- One of the two short pivots on which a robot's ankle or waist cross swings. The datum is the cross's centre; x runs outward along the pivot.
- Cross: an 8 mm reamed hole, chamfered 0.5 mm at its mouth, that opens in a flat face at x = 12.45. Inside, a 10 mm pin lies across the hole, its surface at x = 5, with an M4 thread in line with x.
- Fork ear: a flanged plain bush, 10 mm bore, from x = 12.5 to 21.5; the first millimetre is its flange, outside the ear. The ear's outer face is at 21.5.
- An M4 × 20 button screw, put in from outside, must lock both pins. Its head bears at x = 21.5.
- The pivot must come out sideways, so that the joint can be parted.
- Load: 1.8 kN across the pivot, swinging up to 58°, with no regular greasing.
- We need 1,200 a year.

A pivot that runs in a bush without care needs a hard, smooth surface, so this is 42CrMo4, turned, hardened and ground.

It is stepped. A 7.98 mm spigot enters the cross, and the 9.98 mm journal's shoulder stops on the cross's face. The screw runs through a 4.5 mm hole into the crossing pin and pulls that shoulder tight, so the pivot is fixed without a press fit and comes out once the screw is removed. The spigot ends 0.3 mm short of the crossing pin, so the shoulder seats first.

The load acts in the bush's middle, 5 mm from the cross. At the spigot's root that gives 1,800 × 5 / 45 mm³ = 200 MPa, moderate for this steel when hardened. But in a sharp corner there, a crack could start under a load that returns with every step. So the root has a 0.3 mm radius, which clears the chamfer of the cross's hole. The stress then peaks at about 2 × 200 = 400 MPa, which the hardened steel still bears. On 8 mm of bush the pressure is 1,800 / (10 × 8) = 22 MPa.

A 15 mm head, 2 mm thick, stands 0.2 mm off the ear, so it doesn't rub. An 8 mm recess in it takes the screw's head.

CAD program (CadQuery, mm):

```python
"""Pitch pin."""

import cadquery as cq

SNUG = 0.02
SLIP = 0.05
LEAD_IN = 0.5

PIN = 10
BUSH_LENGTH = 8
EAR_GAP = 13.5
BUSH_FLANGE = 1
PIN_SPIGOT = 8
SPIGOT_ROOT = 0.3  # radius; it clears the chamfer of the cross's hole
EAR_HALF = EAR_GAP + BUSH_LENGTH
CROSS_HALF = EAR_GAP - BUSH_FLANGE - SLIP
PITCH_SCREW_HOLE = 4.5  # M4 clearance; through this pin into the one that crosses it: it holds both


def make_pitch_pin():
    """Origin in the cross's centre; z runs outward along the pivot, as x does in the brief. Its shoulder is drawn against the cross."""
    hole, journal, spigot = PITCH_SCREW_HOLE / 2, (PIN - SNUG) / 2, (PIN_SPIGOT - SNUG) / 2
    flange, seat = (PIN + 5) / 2, 8 / 2
    foot, head = PIN / 2 + 0.3, EAR_HALF + 0.2
    return (
        cq.Workplane("XZ")
        .moveTo(hole, foot)
        # spigot
        .lineTo(spigot - LEAD_IN, foot)
        .lineTo(spigot, foot + LEAD_IN)
        .lineTo(spigot, CROSS_HALF - SPIGOT_ROOT)
        .tangentArcPoint((SPIGOT_ROOT, SPIGOT_ROOT), relative=True)
        # journal
        .lineTo(journal - 0.2, CROSS_HALF)
        .lineTo(journal, CROSS_HALF + 0.2)
        .lineTo(journal, head)
        # head
        .lineTo(flange, head)
        .lineTo(flange, head + 2 - LEAD_IN)
        .lineTo(flange - LEAD_IN, head + 2)
        # screw seat
        .lineTo(seat, head + 2)
        .lineTo(seat, EAR_HALF)
        .lineTo(hole, EAR_HALF)
        .close()
        .revolve(360, (0, 0, 0), (0, 1, 0))
    )


result = make_pitch_pin()
```
